A steering head is a round steel disc with two upright 6 mm cheek plates welded on top, their inner faces 127 mm apart. The cheeks later clamp, through thin shims, onto a bracket 124 mm wide. They must therefore keep their spacing during welding and under a side force of 2.1 kN from the wheel. Design the piece that ties them together.

Take the steering axis at the disc's top face as datum. The cheeks stand on the disc as far as 92 mm behind the axis, and near there they are at least 120 mm high. A gearbox seat fills the space up to 73 mm behind the axis. The corner between cheek and disc carries a weld on the inside. Muddy, wet service. One per head and four heads per robot make 120 a year.

A cross plate standing on the disc between the cheeks turns three loose plates into a stiff U, so the cheeks can't lean over together when the wheel is pushed sideways. It also works as a spacer on the welding table: its 127 mm width sets the gap that the shims later fill.

The strip of disc left free, from 73 to 92 mm behind the axis, is 19 mm wide. A 6 mm plate fits there with room for a weld on either side. I make it 70 mm high, a little over half the cheek. The two bottom corners are cut off at 8 mm so that the plate passes over the welds between cheeks and disc. It is flat, laser-cut S235, with no holes.

The model, in FreeCAD:

```python
"""Cheek web. z = 0 is the disc's top face; y = 0 is the middle of the plate's thickness, 82 mm behind the steering axis."""

import FreeCAD as App
import Part
from FreeCAD import Vector

SKIN = 1.5
UPRIGHT_HALF = 62
CHEEK_T, CHEEK_X = 6, UPRIGHT_HALF + SKIN  # a shim fills the gap to the 124 mm bracket
CHEEK_WEB_H = 70

points = [(-CHEEK_X, 8), (8 - CHEEK_X, 0), (CHEEK_X - 8, 0), (CHEEK_X, 8), (CHEEK_X, CHEEK_WEB_H), (-CHEEK_X, CHEEK_WEB_H)]
outline = Part.makePolygon([Vector(x, -CHEEK_T / 2, z) for x, z in points + points[:1]])

result = Part.Face(outline).extrude(Vector(0, CHEEK_T, 0))
Part.show(result)
```
